- The main skin of a guided vehicle's nose: sloping top and both sides, carrying the control panel.
- Datum: x from centre, y negative ahead of the body seam, z from floor; s runs down the slope from y −100, z 330.
- Slope 13°; sides at x ±200, from z 38 up; long edges rounded to 18 mm.
- A separate flat crown, top at z 330, closes the nose from y −0.5 to −100; the sides run back beneath it to y −0.5.
- Front sheets take over the sides at y −423, and ahead of y −403 between z 80 and 193. The slope ends on their arc, radius 350 mm about y −152, which runs into corners of 30 mm radius beyond x ±180.
- Panel: 352 × 286 mm, centred at s 158, M4 screws on 336 × 270 mm; its devices fill x ±155, s 39 to 277.
- Two aerials, M8, at x ±105, s 328. Bow handle, M4, at x ±48, s 342.
- Castors at x ±130, y −308 sweep a 68 mm radius, up to z 75.
- Four lugs join the sides at y −145 and −368, z 116 to 120.
- Load: hands on panel and handle. Yearly need: 200.

One 2 mm DC01 sheet forms the slope and both sides. It is laser-cut, its sides are rolled down to the 18 mm edge radius, and it is welded and coated with the rest of the nose. At 200 a year this needs no mould.

The opening for the panel is 324 × 262 mm. That clears the devices and leaves a ledge of 14 mm at the sides and 12 mm at the ends for the panel to lie on. The sheet is too thin to hold an M4 thread well, so four 5.4 mm holes take clinch nuts.

The castor wheels swing out to x 198, which is the inner face of the side sheet. Each side is therefore notched up to z 111, which stays 5 mm below the mounting lugs. The front cut-out has an 8 mm radius at its lower rear corner. Aerials and handle get plain holes of 8.4 and 4.5 mm.

The part in FreeCAD (millimetres):

```python
"""Nose hood."""

import math
import FreeCAD as App
import Part
from FreeCAD import Vector


def sin(degrees):
    return math.sin(math.radians(degrees))


def cos(degrees):
    return math.cos(math.radians(degrees))


def tan(degrees):
    return math.tan(math.radians(degrees))


def grid(across, along, x=0, y=0):
    return [(x + i * across / 2, y + k * along / 2) for i in (1, -1) for k in (-1, 1)]


def pairs(x, *ys):
    return [(side * x, y) for y in ys for side in (1, -1)]


CLEAR = {3: 3.4, 4: 4.5, 5: 5.5, 6: 6.6, 8: 9, 10: 11}
CLINCH_HOLE = {4: 5.4, 6: 8.7}
HALF = 200
TOP = 330
SKIRT_Z = 38
SKIN = 2
EDGE_R = 18
SEAM = 0.5
SLOPE_Y, SLOPE = -100, 13
FRONT_R, FRONT_CENTRE, FRONT_ARC, CORNER_R = 350, -152, 31, 30
CORNER_FLAT = (HALF - CORNER_R - (FRONT_R - CORNER_R) * sin(FRONT_ARC)) / cos(FRONT_ARC)
CORNER_Y = FRONT_CENTRE - (FRONT_R - CORNER_R) * cos(FRONT_ARC) + CORNER_FLAT * sin(FRONT_ARC)
CASTOR_NOTCH = [(-225, 30), (-252, 111, 8), (-364, 111, 8), (-391, 30)]
MASK_Z = 80
MASK_R = 8
BROW_Z = 193
SLOT_Y = -403
PANEL = App.Placement(Vector(0, SLOPE_Y, TOP), App.Rotation(Vector(1, 0, 0), SLOPE))
PANEL_W, PANEL_L, PANEL_Y = 352, 286, -158
PANEL_SCREWS = grid(336, 270, 0, PANEL_Y)
WHIP_AT, PUCK_AT, BOW_HOLES = (-105, -328), (105, -328), pairs(48, -342)

# The bend between slope and side, in the frame of the panel
BEND_R = EDGE_R - SKIN
BEND_X = HALF - EDGE_R

# The inside of the nose seen from above: where the front arc ends and the flat begins
FLAT_X = (FRONT_R - SKIN) * sin(FRONT_ARC)
FLAT_Y = FRONT_CENTRE - (FRONT_R - SKIN) * cos(FRONT_ARC)


def both_sides(corners):
    return corners + [(-u, *rest) for u, *rest in reversed(corners)]


def side_plane(x):
    """The YZ plane at x: u along y, v along z, normal +x."""
    return App.Placement(Vector(x, 0, 0), App.Rotation(Vector(1, 1, 1), 120))


def prism(plane, corners, depth):
    """A prism through corners (u, v), or (u, v, radius) where rounded."""
    points = [Vector(corner[0], corner[1], 0) for corner in corners]
    solid = Part.Face(Part.makePolygon(points + points[:1])).extrude(Vector(0, 0, depth))
    for u, v, *radius in corners:
        if any(radius):
            edges = [e for e in solid.Edges
                     if all(math.hypot(p.X - u, p.Y - v) < 1e-5 for p in e.Vertexes)]
            solid = solid.makeFillet(radius[0], edges)
    return solid.transformed(plane.toMatrix())


def holes(plane, diameter, points, depth):
    drills = []
    for x, y in points:
        drill = Part.makeCylinder(diameter / 2, depth + 1, Vector(x, y, -depth))
        drills.append(drill.transformed(plane.toMatrix()))
    return drills


def nose_band(low, high, radius=0):
    front = FRONT_CENTRE - FRONT_R - 10
    return prism(side_plane(-HALF - 10), [(front, low), (SLOT_Y, low, radius), (SLOT_Y, high), (front, high)], 2 * HALF + 20)


def flat_y(x):
    return FLAT_Y + (x - FLAT_X) * tan(FRONT_ARC)


def bend_point(radius, angle, y):
    return Vector(BEND_X + radius * sin(angle), y, -EDGE_R + radius * cos(angle))


def bend_bar(start, end):
    """A long piece of the bend, from angle start to end (0 = slope, 90 = side)."""
    middle = (start + end) / 2
    a, b, c = [bend_point(BEND_R, angle, -450) for angle in (start, middle, end)]
    d, e, f = [bend_point(EDGE_R, angle, -450) for angle in (end, middle, start)]
    wire = Part.Wire([Part.Arc(a, b, c).toShape(), Part.LineSegment(c, d).toShape(),
                      Part.Arc(d, e, f).toShape(), Part.LineSegment(f, a).toShape()])
    return Part.Face(wire).extrude(Vector(0, 500, 0))


def bend_end(along, start, end):
    """The end of the bent sheet, square to its surface, a little oversize."""
    angles = [start + (end - start) * k / 12 for k in range(-1, 14)]
    edges = []
    for radius in (BEND_R - 1, EDGE_R + 1):
        curve = Part.BSplineCurve()
        curve.interpolate(Points=[bend_point(radius, angle, along(angle)) for angle in angles],
                          Parameters=angles)
        edges.append(curve.toShape())
    return Part.makeRuledSurface(edges[0], edges[1])


def panel_y(y, angle):
    """From y of the nose to y of the panel, on the inner face of the bend."""
    z = -EDGE_R + BEND_R * cos(angle)
    return (y - SLOPE_Y + z * sin(SLOPE)) / cos(SLOPE)


def along_flat(angle):
    return panel_y(flat_y(BEND_X + BEND_R * sin(angle)), angle)


def along_corner(angle):
    # y on the corner arc, running smoothly through the side at 90 degrees
    across = BEND_X + BEND_R * sin(angle) - (HALF - CORNER_R)
    rise = sin(45 - angle / 2) * math.sqrt(2 * BEND_R * (CORNER_R - SKIN + across))
    return panel_y(CORNER_Y - rise, angle)


def along_knee(angle):
    return (-EDGE_R + BEND_R * cos(angle)) * tan(SLOPE / 2)


def nose_slope():
    """The flat of the slope, its edges square to the sheet."""
    knee = SLOPE_Y + SKIN * tan(SLOPE / 2)
    left, right = Vector(-FLAT_X, FLAT_Y, 0), Vector(FLAT_X, FLAT_Y, 0)
    tip = Vector(0, FRONT_CENTRE - FRONT_R + SKIN, 0)
    rest = Part.makePolygon([right, Vector(BEND_X, flat_y(BEND_X), 0), Vector(BEND_X, knee, 0),
                             Vector(-BEND_X, knee, 0), Vector(-BEND_X, flat_y(BEND_X), 0), left])
    plan = Part.Face(Part.Wire([Part.Arc(left, tip, right).toShape()] + rest.Edges))
    corners = [PANEL.multVec(Vector(x, y, -SKIN))
               for x, y in ((-HALF, -450), (HALF, -450), (HALF, 20), (-HALF, 20))]
    inner = Part.Face(Part.makePolygon(corners + corners[:1]))
    inner = inner.common(plan.extrude(Vector(0, 0, TOP))).Faces[0]
    return inner.extrude(PANEL.Rotation.multVec(Vector(0, 0, SKIN)))


def nose_bends():
    """The bends from the slope to both sides."""
    split = math.degrees(math.asin((EDGE_R - CORNER_R + (CORNER_R - SKIN) * sin(FRONT_ARC)) / BEND_R))
    forward = Vector(0, -200, 0)
    flat = bend_bar(0, split).cut(bend_end(along_flat, 0, split).extrude(forward))
    corner = bend_bar(split, 90).cut(bend_end(along_corner, split, 90).extrude(forward))
    bend = flat.fuse(corner).removeSplitter()
    bend = bend.cut(bend_end(along_knee, 0, 90).extrude(Vector(0, 100, 0)))
    other = bend.mirror(Vector(0, 0, 0), Vector(1, 0, 0))
    return [bend.transformed(PANEL.toMatrix()), other.transformed(PANEL.toMatrix())]


def nose_sides():
    """Both sides, up to where the bends begin."""
    knee, top = SLOPE_Y + EDGE_R * tan(SLOPE / 2), TOP - EDGE_R
    side_view = [(-SEAM, SKIRT_Z), (-SEAM, top), (knee, top),
                 (CORNER_Y, top - (knee - CORNER_Y) * tan(SLOPE)), (CORNER_Y, SKIRT_Z)]
    return [prism(side_plane(start), side_view, SKIN) for start in (HALF - SKIN, -HALF)]


x, low, high = PANEL_W / 2 - 14, PANEL_Y - PANEL_L / 2 + 12, PANEL_Y + PANEL_L / 2 - 12
hood = nose_slope().multiFuse(nose_bends() + nose_sides()).removeSplitter()

hood = hood.cut(prism(side_plane(-HALF - 1), CASTOR_NOTCH, 2 * HALF + 2))
hood = hood.cut(nose_band(MASK_Z, BROW_Z, MASK_R))
opening = PANEL * App.Placement(Vector(0, 0, -SKIN - 1), App.Rotation())
hood = hood.cut(prism(opening, both_sides([(x, low, 12), (x, high, 12)]), SKIN + 2))
drills = holes(PANEL, CLINCH_HOLE[4], PANEL_SCREWS, 5)
drills += holes(PANEL, 8.4, [WHIP_AT, PUCK_AT], 5)
drills += holes(PANEL, CLEAR[4], BOW_HOLES, 5)
hood = hood.cut(drills)

result = hood
Part.show(result)
```
